The rotor core of an eight-pole motor is stacked from one kind of sheet, 760,000 sheets a year.

The core sits on a knurled shaft seat of 16.03 mm and is 38 mm long, in two equal packs. Each pack carries a ring of eight arc magnets, glued on. Their inside radius is 11.52 mm, each spans 39.5°, and they stand 45° apart. They must be spaced by the core, since the gluer has no other reference. The rear ring has to stand 7.5° round from the front one, and the packs should find that angle themselves.

The magnets drive about 1 T into the core, and this field turns with it. Peak torque is 3.67 N m, top speed 5000 rpm.

The field stands still relative to the core, so eddy currents hardly matter and plain DC01 sheet 1 mm thick will do: 19 sheets make a pack. The ring between the 16 mm bore and the 23 mm rim is 3.5 mm wide. Half a magnet's width, 4 mm at 1 T, puts about 1.1 T through it.

Neighbouring magnets leave 5.5° between them, 1.1 mm at the rim. A nib 1 mm wide and 0.5 mm high fills each gap and spaces them.

Two half-sheared pegs, 0.3 mm high on a 9.75 mm radius, press into the pits of the next sheet and keep the nibs in line. Two 1.5 mm holes lie 97.5° round from the pegs. The front pack's last pegs drop into the rear pack's holes, which sets it round by two poles and the wanted 7.5°. The packs must be joined so by hand, then pressed onto the shaft together: on the knurl the rear pack can't turn, and a press could force the pegs into its pits instead, with no stagger. By hand the pits don't take them, and the packs stay 0.3 mm apart. A progressive die makes and stacks the sheets; bore and rim are cut in one stroke, to be concentric. Since every sheet has pegs, the die locks each pack to the next as well, and a blade must part them after every nineteenth sheet.

The part in build123d (millimetres):

```python
"""Rotor lamination. Two pegs lock it to the next sheet, so that the nibs, which space the magnets, stay in line. Its z points rearward."""

import math
from build123d import *

INTERLOCK_D = 1.4
INTERLOCK_FIT = 0.02
POLES, STAGGER = 8, 7.5
CORE_D, CORE_BORE, NIB_W, NIB_H = 23, 16, 1, 0.5
CORE_SHEET = 1  # thicker than the stator's, since the flux in the rotor stands still
CORE_PEG_R, CORE_PEG_H, ROW_TURN = 9.75, 0.3, 90 + STAGGER  # the rear pack is turned until its holes take the front pack's pegs


def polar(radius, degrees):
    return radius * math.cos(math.radians(degrees)), radius * math.sin(math.radians(degrees))


def level(z):
    return Plane.XY.offset(z)


def circles(z, diameter, places=((0, 0),)):
    with BuildSketch(level(z)) as sketch:
        with Locations(*places):
            Circle(diameter / 2)
    return sketch.sketch


def interlock(places, thickness, height):
    """Half-sheared pegs on a sheet, and the pits under them; each peg is a press fit in the next sheet's pit."""
    return (extrude(circles(thickness, INTERLOCK_D + INTERLOCK_FIT, places), amount=height, mode=Mode.PRIVATE),
            extrude(circles(0, INTERLOCK_D, places), amount=height, mode=Mode.PRIVATE))


pegs, pits = interlock([polar(CORE_PEG_R, a) for a in (0, 180)], CORE_SHEET, CORE_PEG_H)
with BuildPart() as lamination:
    with BuildSketch():
        Circle(CORE_D / 2)
        with PolarLocations(CORE_D / 2, POLES, 180 / POLES):
            Rectangle(2 * NIB_H, NIB_W)
        Circle(CORE_BORE / 2, mode=Mode.SUBTRACT)
        with PolarLocations(CORE_PEG_R, 2, ROW_TURN):
            Circle(INTERLOCK_D / 2 + 0.05, mode=Mode.SUBTRACT)
    extrude(amount=CORE_SHEET)
    add(pegs)
    add(pits, mode=Mode.SUBTRACT)

result = lamination.part
```
